This part keeps a floor lamp upright and needs a mass of at least 4.5 kg. Measured from its floor-side face, it fits under a cover whose ceiling is 23.2 mm up and whose inside narrows from 244.4 mm across at the bottom to 242.8 mm at the ceiling; a felt ring, 160 to 238 mm across, is glued beneath it. A 16 mm threaded tube comes down through the centre and ends 6.5 mm above the datum, with a 24 mm hexagon nut and a 26 mm washer that pull the pole down from below and need room for a spanner. The pole brings up to 10.7 Nm of bending. A flat mains cord runs from the tube to the rear, where its bushing sits 9 mm up and reaches in to 114 mm from the axis; behind it lies a knot about 15 mm wide, 12 high and 25 long. Dry rooms, 20,000 a year.

The job is mass in a low disc, with a hollow for nut and cord, so I sand cast it in iron: the hollow costs nothing, and the remaining 698 cm³ weigh 5.0 kg. The disc is 240 mm across at the top, which leaves over 1 mm a side to the cover.

A pocket 156 mm across gives room for the spanner and leaves a rim about 41 mm wide, a broad seat for the felt ring. The web over the pocket is 6 mm thick, enough for the iron to fill, and the nut clamps against it. A channel 18 mm wide runs out through the rim for cord, knot and bushing, with 8 mm radii where it meets the pocket.

Walls have 3 degrees of draft, so the pattern leaves the sand, and the top edge and the pocket's inner corner are rounded. Only the 17 mm centre hole is drilled. Paint stops rust.

The model, in CadQuery:

```python
"""Weight."""

from math import hypot, radians, sqrt, tan
import cadquery as cq

BASE_H = 24
COVER_T = 0.8
BASE_HOLE = 17
WEIGHT_D, WEIGHT_H, WEIGHT_WEB, WEIGHT_R, WEIGHT_DRAFT = 240, BASE_H - COVER_T, 6, 4, 3
POCKET_D, CHANNEL_W = 156, 18  # room for the spanner and the cord


def weight_casting():
    depth = WEIGHT_H - WEIGHT_WEB
    bottom_r = WEIGHT_D / 2 - WEIGHT_H * tan(radians(WEIGHT_DRAFT))
    body = (
        cq.Workplane("XZ")
        .polyline([(0, 0), (bottom_r, 0), (WEIGHT_D / 2, WEIGHT_H), (0, WEIGHT_H)])
        .close()
        .revolve()
        .edges(">Z")
        .fillet(WEIGHT_R)
    )

    # round pocket and channel, with the corners between them rounded
    pocket_r, corner_r = POCKET_D / 2, 2 * WEIGHT_R
    x = CHANNEL_W / 2
    end_y = WEIGHT_D / 2 + CHANNEL_W
    corner_x = x + corner_r
    corner_y = sqrt((pocket_r + corner_r) ** 2 - corner_x**2)
    k = pocket_r / hypot(corner_x, corner_y)
    pocket = (
        cq.Workplane("XY")
        .moveTo(-x, end_y)
        .lineTo(-x, corner_y)
        .tangentArcPoint((-corner_x * k, corner_y * k), relative=False)
        .threePointArc((0, -pocket_r), (corner_x * k, corner_y * k))
        .tangentArcPoint((x, corner_y), relative=False)
        .lineTo(x, end_y)
        .close()
        .extrude(depth, taper=WEIGHT_DRAFT)
        .faces(">Z")
        .edges()
        .fillet(WEIGHT_R - 1)
    )
    return body.cut(pocket)


hole = cq.Workplane("XY").circle(BASE_HOLE / 2).extrude(BASE_H)

result = weight_casting().cut(hole)
```
